A 44 mm hose conduit leaves a closed tunnel in a robot's forearm and runs on, open, to the wrist. This cover shields the start of the open stretch and covers the forearm's top, a closed wall 4 mm thick, ahead of it. Take the datum on the conduit's axis at the tunnel's end face, x forward. The cover stands on a milled plane 23 mm below the axis, 100 mm wide and 158 mm long, with M4 threads at x 8 and x 151, each 44 mm to either side. The tunnel's outline is 100 mm wide and reaches 44.5 mm above the axis, with sloping shoulders; the cover should carry it on. With the wrist straight, the conduit rises to 4 mm above the axis at x 88 and falls back to it at the wrist. Ahead of x 70 the conduit needs room to bend. Expect knocks, splashes and a rubbing conduit. 3,000 a year.

The cover is a tapering arch that runs into a flat plate. That suits a sand casting in A356, with 1.5° of draft and only the seat and screw holes machined.

The arch covers the first 69 mm and continues the tunnel's shoulders. Its roof falls from 44 to 40 mm above the axis. Inside, at its lowest, the roof is at 35 mm, 9 mm clear of the conduit, which has risen by about 4 mm there. The front is open, so the conduit can bend. From there a plate 4 mm thick covers the forearm's closed top up to x 157. Its upper face lies 19 mm below the axis, so the conduit clears it by only 1 mm at x 88 and will rub on it.

At the rear there is no room for a flange outside the arch, because its sides are flush with the forearm. Two solid columns inside the side walls take M4 × 40 screws, whose heads sit in deep counterbores in the sloping shoulders. At the front, two M4 × 10 screws hold the plate.

The hollow runs 1 mm past the arch's front, so only the side walls can join arch and plate. Necks no higher than the plate, 3.8 mm wide and 4 mm high, are too weak. Once screwed down, the plate rests on the forearm, but while the cover is loose their 2 × 3.8 × 4² / 6 = 20 mm³ yield at 165 MPa under some 38 N at the plate's front end, 87 mm away, so a hand can bend them. The side walls therefore run on along the plate's edges as webs 5 mm wide, which slope from 12 mm above the seat at x 70 down to the plate's upper face at x 86, so that the conduit can still swing out sideways over them. At the necks the hollow leaves 3.6 mm of their width: 2 × 3.6 × 12² / 6 = 173 mm³, or some 160 mm³ with their rounded tops, which stand some 300 N.

The edges that the conduit rubs on, at the arch's mouth, on the webs and all round the plate's upper face, have a radius of 2 mm, since sharp ones would cut into it. The model draws the mouth's radius as three flats. At the mouth's sides it undercuts the hollow by up to 2 mm just above the webs, so a sand core must form the hollow.

The model, in CadQuery:

```python
"""Conduit hood.

X points forward, Y up and Z across. The conduit's axis in the tunnel is y = z = 0, and the tunnel's end face lies at x = 342.
"""

import math
import cadquery as cq

STOCK = 2.5  # on the machined faces of castings
DRAFT = math.tan(math.radians(1.5))
CLEARANCE = 4.5  # M4, ISO 273 medium
COUNTERBORE = 8
PLANES = {"X": "YZ", "Y": "XZ"}


def both(half):
    """Half an outline or hole pattern, (u, v) or (u, v, corner radius), and its mirror image about v = 0."""
    return [*half, *((p[0], -p[1], *p[2:]) for p in half[::-1] if p[1])]


def oblong(u0, u1, v0, v1, r=0):
    return [(u0, v0, r), (u1, v0, r), (u1, v1, r), (u0, v1, r)]


def corners(outline):
    """Each corner of an outline as one point, or as the start, middle and end of its radius."""
    found = []
    for before, (u, v, *r), after in zip(outline[-1:] + outline[:-1], outline, outline[1:] + outline[:1]):
        p = cq.Vector(u, v)
        a, b = ((cq.Vector(*q[:2]) - p).normalized() for q in (before, after))
        half = a.getAngle(b) / 2
        arc = [p]
        if any(r):
            tangent = r[0] / math.tan(half)
            arc = [p + a * tangent, p + (a + b).normalized() * (r[0] / math.sin(half) - r[0]), p + b * tangent]
        found.append([(q.x, q.y) for q in arc])
    return found


def sketch(axis, level, outline):
    """The outline as a wire at that level of an axis; u and v run along the other two, in the order X, Y, Z."""
    origin = (level, 0, 0) if axis == "X" else (0, level, 0)
    runs = corners(outline)
    wire = cq.Workplane(PLANES[axis], origin=origin).moveTo(*runs[0][0])
    for i, run in enumerate(runs):
        if i:
            wire = wire.lineTo(*run[0])
        if len(run) == 3:
            wire = wire.threePointArc(run[1], run[2])
    return wire.close().val()


def lofted(axis, sections):
    """Lofts straight through (level, outline) sections."""
    wires = [sketch(axis, level, outline) for level, outline in sections]
    return cq.Workplane(obj=cq.Solid.makeLoft(wires, True))


def tapered(a, b, u0, u1, v0, v1, r=0):
    """An upright block that narrows by the draft from level a to level b."""
    d = abs(b - a) * DRAFT
    return lofted("Y", [(a, oblong(u0, u1, v0, v1, r)), (b, oblong(u0 + d, u1 - d, v0 + d, v1 - d, r))])


def drilled(places, d, low, high):
    return cq.Workplane("XZ", origin=(0, low, 0)).pushPoints(places).circle(d / 2).extrude(low - high)


ROOT_FRAME_X = 322
ROOT_END = 332
MIDDLE_START = 342
MIDDLE_END = 500
FORE_HALF = 50
HOOD_SEAT = -23
HOOD_LONG_BOLTS, HOOD_SHORT_BOLTS = both([(350, 44)]), both([(493, 44)])  # x and z
LONG_GRIP, SHORT_GRIP = 32, 3


def tunnel(x, wall=0):
    """The upper corners of the conduit's tunnel, which narrows and squares off toward the wrist."""
    f = max(x - 215, 0) / 195
    return [(22 - 10 * f - wall / 2, FORE_HALF - wall, 10), (52 - 12 * f - wall, 20 + 12 * f - wall / 2, 14 - wall)]


HOOD_END, HOOD_WALL = 410, 4
HOOD_RADIUS = 2  # on the edges that the conduit rubs on
HOOD_WEB = [(HOOD_END - 4, 15), (HOOD_END + 22, 2)]  # x and height over the seat, where a web begins in the arch and ends in the plate
HOOD_MOUTH = HOOD_END + 1 + (HOOD_SEAT - STOCK) * DRAFT  # on the arch's front face, which leans back by the draft
MOUTH_FLATS = [(-4, -0.54), (-1, 0.27), (-0.27, 1), (0.27, 3)]  # the mouth's 2 mm radius as three flats: x from the front face, and how far the hollow widens


def hood_skin():
    skin = lofted("X", [(x, both([(HOOD_SEAT - 2 * STOCK, FORE_HALF), *tunnel(x)])) for x in (ROOT_END, HOOD_END + 5)])
    skin = skin.intersect(tapered(HOOD_SEAT - STOCK, FORE_HALF, MIDDLE_START + 0.2, HOOD_END + 1, 0.1 - FORE_HALF, FORE_HALF - 0.1))
    for side in (1, -1):  # the side walls run on as webs, which join the plate to the arch
        skin = skin.union(lofted("X", [(x, [
            (HOOD_SEAT - 1, side * 49.5),
            (HOOD_SEAT + high, side * (49.5 - high * DRAFT), HOOD_RADIUS),
            (HOOD_SEAT + high, side * (44.5 + high * DRAFT), HOOD_RADIUS),
            (HOOD_SEAT - 1, side * 44.5),
        ]) for x, high in HOOD_WEB]))
    plate = (
        tapered(HOOD_SEAT - STOCK, HOOD_SEAT + HOOD_WALL, HOOD_END + 2, MIDDLE_END - 0.5, 0.3 - FORE_HALF, FORE_HALF - 0.3, 4)
        .faces(">Y").edges().fillet(HOOD_RADIUS)
    )
    return skin.union(plate)


def hood_room():
    room = lofted("X", [(x, both([(HOOD_SEAT - 2 * STOCK, FORE_HALF - HOOD_WALL), *tunnel(x, HOOD_WALL + 1)])) for x in (ROOT_END, HOOD_END + 10)])
    room = room.intersect(tapered(HOOD_SEAT - 2 * STOCK, FORE_HALF, ROOT_FRAME_X, HOOD_END + 2, -60, 60))
    for x, z in HOOD_LONG_BOLTS:
        v0, v1 = sorted((z - math.copysign(7.5, z), z + math.copysign(14, z)))
        room = room.cut(tapered(FORE_HALF, HOOD_SEAT - 3 * STOCK, ROOT_FRAME_X, x + 7.5, v0, v1, 5))
    # The mouth widens above the webs, which keep their whole width
    mouth = lofted("X", [
        (x, both([(HOOD_SEAT + 14, FORE_HALF - HOOD_WALL - 0.5 + wider), *tunnel(HOOD_END + x, HOOD_WALL + 1 - wider)]))
        for x, wider in MOUTH_FLATS
    ])
    return room.union(mouth.rotate((0, 0, 0), (0, 0, 1), math.degrees(math.atan(DRAFT))).translate((HOOD_MOUTH, 0, 0)))


hood = hood_skin().cut(hood_room())

# The milled seat
hood = hood.cut(
    cq.Workplane("XZ", origin=(0, HOOD_SEAT, 0))
    .polyline([(315, -80), (530, -80), (530, 80), (315, 80)]).close()
    .extrude(STOCK + 0.5)
)

# Clearance holes and their counterbores
for places, grip, sink in ((HOOD_LONG_BOLTS, LONG_GRIP, 21), (HOOD_SHORT_BOLTS, SHORT_GRIP, 1)):
    head = HOOD_SEAT + grip
    hood = hood.cut(drilled(places, COUNTERBORE, head, head + sink))
    hood = hood.cut(drilled(places, CLEARANCE, HOOD_SEAT, head))

result = hood
```
